At the back of a robot's base, this plate closes the cable box and holds everything that plugs in. Positions are from its centre, seen from outside. The box has a window of 126 × 104 mm, centred 2 mm higher, in a face about 150 mm high that narrows from 168 mm wide at the foot to 159 at the top, with six M5 threads at x = ±71 and y = 0 and ±58. Two size 16 B sockets sit at y = −31 and 35; each needs an 82 × 35 mm opening and four M4 screws on 103 × 32 mm, and is 58 mm wide over its levers. An M12 × 1 air fitting goes at (−56, 2) and an M5 earth screw, from inside, at (54, 2). A gasket lies behind the plate. It must bear daily plugging by hand in a dusty hall. We build 1,000 a year.

The plate is flat, with openings of several shapes, so I cut it by laser from DC01 sheet. At a thousand a year a punching tool is not needed.

Loose nuts behind the sockets and the air fitting would be hard to hold among the cables. The plate therefore carries the threads itself, and that sets its thickness. At 4.76 mm an M4 screw gets 4.76/0.7 = 6.8 turns and the air fitting nearly five. Thin sheet would need welded nuts.

The outline is 158 × 136 mm with 6 mm corners. That covers the window by at least 14 mm on every side and leaves the screws 8 mm from the side edges. With the sockets 66 mm apart, their levers clear each other by 8 mm. The plate is tumbled to take off burrs and painted black against rust. For painting, the threads are plugged and a 12 mm circle round the earth screw is masked on the inside, as paint there could cut the plate off from its earth.

CAD program (build123d, mm):

```python
"""Connector plate."""

from build123d import *

CLEAR = {3: 3.4, 4: 4.5, 5: 5.5, 6: 6.6, 8: 9, 10: 11, 12: 12.5, 16: 18}
PLATE_T = 4.76
PLATE_W = 158
PLATE_H = 136
PLATE_R = 6
SOCKET_SPOTS = [(0, -31), (0, 35)]  # power and signal socket on the plate, 58 wide over their levers
SOCKET_CUTOUT, SOCKET_SCREWS = (82, 35), (103, 32)  # bulkhead housing, size 16 B
AIR_SPOT, PLATE_EARTH_SPOT = (-56, 2), (54, 2)


def grid(across, along):
    return [(u * across / 2, v * along / 2) for u, v in ((1, 1), (-1, 1), (-1, -1), (1, -1))]


PLATE_SCREWS = grid(PLATE_W - 16, PLATE_H - 20) + [(u * (PLATE_W / 2 - 8), 0) for u in (1, -1)]
PLATE_SOCKET_THREADS = [(x + u, y + v) for x, y in SOCKET_SPOTS for u, v in grid(*SOCKET_SCREWS)]

with BuildPart() as plate:
    with BuildSketch():
        RectangleRounded(PLATE_W, PLATE_H, PLATE_R)
        with Locations(*PLATE_SCREWS):
            Circle(CLEAR[5] / 2, mode=Mode.SUBTRACT)
        with Locations(*SOCKET_SPOTS):
            RectangleRounded(*SOCKET_CUTOUT, 3, mode=Mode.SUBTRACT)
        with Locations(*PLATE_SOCKET_THREADS):
            Circle(2, mode=Mode.SUBTRACT)
        with Locations(AIR_SPOT):
            Circle(6, mode=Mode.SUBTRACT)
        with Locations(PLATE_EARTH_SPOT):
            Circle(2.5, mode=Mode.SUBTRACT)
    extrude(amount=PLATE_T)

result = plate.part
```
